- Ties together the two sides of a trolley in a lifting mast, and holds the moving end of its cable chain.
- The sides are upright steel plates with inner faces at y = ±54, measured from mid-width; heights z are from the trolley's lower end.
- Cable chain: it hangs in front of this part. Its end is held by one M4 screw at y = 6, z = 155.
- Above it a 20 x 20 mm steel cable saddle sits at y = 6, z = 185.
- From the saddle a 7 mm cable must pass to the rear and leave beside the left side plate, near z = 227.
- Load: a 16 kg film roll hangs 234 mm left of centre and tries to rack the trolley with 37 N m.
- Greasy surroundings, constant travel up and down. 400 a year.

Racking puts 37 / 0.108 = 340 N of shear between the two sides. Even where the cable opening leaves only 159 mm of height, a 6 mm plate sees well under 1 MPa. Strength therefore does not set the thickness. Six millimetres gives the M4 screw more than one diameter of thread and welds cleanly to the sides.

The plate is 108 mm wide, to fit between the sides, and 235 mm tall, which gives two long weld seams that keep the trolley square. The right one runs the full 235 mm; the cable way splits the left one into 137 mm below it and 22 mm above.

The cable way is a notch open to the left edge, not a closed hole, because the cable has to leave right beside the side plate. It is 76 mm high and runs in to y = -5. The saddle's edge is at y = -4, so the cable turns straight from its tie into the opening. The notch has 10 mm corner radii.

Laser cutting and one tapped hole finish it. Powder coat follows welding.

CAD program (CadQuery, mm):

```python
"""Trolley web. x is the brief's y; y is the brief's height z plus 980; z = 0 is the front face, toward the cable chain."""

import cadquery as cq

MAST_X = 88
MAST_DEPTH = 150
MAST_T = 4
MAST_REAR, MAST_INSIDE = MAST_X + MAST_DEPTH, MAST_X + MAST_T
CARRIER_Y = 6
CARRIER_ENDS = (1040, 1145)
CARRIER_SCREW_DROP = 10
TROLLEY_Y = 54
WEB_T = 6
WEB_PORT = (-35, 1210)
GUIDE_D = 50
TRACK_PLAY = 0.4
GUIDES = [(x, z) for x in (MAST_INSIDE + GUIDE_D / 2 + TRACK_PLAY, MAST_REAR - MAST_T - GUIDE_D / 2 - TRACK_PLAY) for z in (1010, 1295)]


def oblong(x0, y0, x1, y1):
    """A plate of the web's thickness between two opposite corners."""
    return (
        cq.Workplane("XY")
        .center((x0 + x1) / 2, (y0 + y1) / 2)
        .rect(x1 - x0, y1 - y0)
        .extrude(WEB_T)
    )


def carrier_screws():
    return [(CARRIER_Y, z - CARRIER_SCREW_DROP) for z in CARRIER_ENDS]


y, z = WEB_PORT
cable_way = oblong(y - 40, z - 38, y + 30, z + 38).edges("|Z").fillet(10)
screw_holes = cq.Workplane("XY").pushPoints(carrier_screws()[1:]).circle(4 / 2).extrude(WEB_T)

web = (
    oblong(-TROLLEY_Y, GUIDES[0][1] + 25, TROLLEY_Y, GUIDES[1][1] - 25)
    .cut(cable_way)
    .cut(screw_holes)
)

result = web
```
